Under the lifting deck of a pallet shuttle run two of these, 80 a year. Heights count from the track. The deck's underside is at 158.65 mm when down and rises 40 mm. A 12 mm pin, fixed at 95 mm height in the middle of the shuttle's side plate, sticks 27 mm inward and must end the lift; if the drive overruns, each rib meets 20 kN there. The deck's arms carry 3.7 kN at each corner, 455 mm from the middle, while the nearest lifting post stands at 190 mm. Bearings below reach up to 94 mm, the floor to 21.5 mm. Between side plate and drive chain 45 mm are free, and the end plates stand 495 mm from the middle.

One plate does two jobs: it stiffens the deck and stops it. Each corner bends its arm with 3.7 kN x 265 mm = 0.98 kN·m. A rib 42 mm high and 12.7 mm thick sees about 260 N/mm² by itself, so it is S355. It stays 22 mm above the bearings and ends 8 mm short of the end plates.

In the middle a tongue hangs down to 31 mm above the track, with an upright slot for the pin. The slot is 16.6 mm wide, since the pin has to be an M16 screw. Its lower end meets the pin after exactly 40 mm of lift; its upper end keeps 2.6 mm free, so the slot doesn't hold the deck up when it comes down.

Below the slot 16 mm of steel remain. The 20 kN shears two such sections, 20 kN / (2 x 16 x 12.7 mm) = 49 N/mm². They also bend the rib between the lifting posts, beside the tongue with 10 kN x 140 mm = 1.4 kN·m. That is 375 N/mm² in the rib by itself, too much for S355, but about 190 N/mm² together with a 100 mm strip of the 6.35 mm deck that is welded on top. Laser cutting gives outline and slot in one pass.

A 12 mm pin wouldn't hold the 20 kN. The rib stands 13 mm off the side plate, so the pin would be bent with 20 kN x 19.3 mm = 0.39 kN·m, about 2300 N/mm² in 12 mm of steel; a 12.9 screw yields at 1080 N/mm². The side plate's designer is therefore asked for an M16 x 40 screw of grade 12.9, tapped through the side plate and a 9.5 mm pad welded to its inner face: the lever falls to 9.8 mm and the stress to about 810 N/mm². The pad still clears the rib by over 3 mm. The slot is drawn for this screw and reaches from 47 to 105.6 mm above the track. The rib goes only with it: on a 12 mm pin the lift would end at 42 mm, and an overrun would bend the pin.

CAD program (build123d, mm):

```python
"""Deck rib. Its slot runs on a pin in the side plate, and ends the lift.

Drawn lying flat: x runs along the shuttle from its middle, y is the height above the track with the deck down.
"""

from build123d import *

T5 = 4.76
T6 = 6.35
T13 = 12.7
SHUTTLE_L = 1000
SHUTTLE_H = 165
LIFT = 40
SHUTTLE_RIM = SHUTTLE_H - T6
SHUTTLE_END = SHUTTLE_L / 2 - T5
DECK_RIB_H = 42
DECK_PIN_Z = 95


def outline(points, radius=0):
    with BuildSketch() as sketch:
        with BuildLine():
            Polyline(*points, close=True)
        make_face()
        if radius:
            fillet(sketch.vertices(), radius)
    return sketch.sketch


half = [(30, DECK_PIN_Z - LIFT - 24), (50, SHUTTLE_RIM - DECK_RIB_H), (SHUTTLE_END - 8, SHUTTLE_RIM - DECK_RIB_H), (SHUTTLE_END - 8, SHUTTLE_RIM)]
with BuildPart() as rib:
    with BuildSketch():
        add(outline(half + [(-y, z) for y, z in half[::-1]]))
        with Locations((0, DECK_PIN_Z - LIFT / 2 + 1.3)):
            SlotCenterToCenter(LIFT + 2, 16.6, rotation=90, mode=Mode.SUBTRACT)  # the pin is an M16 screw
    extrude(amount=T13)

result = rib.part
```
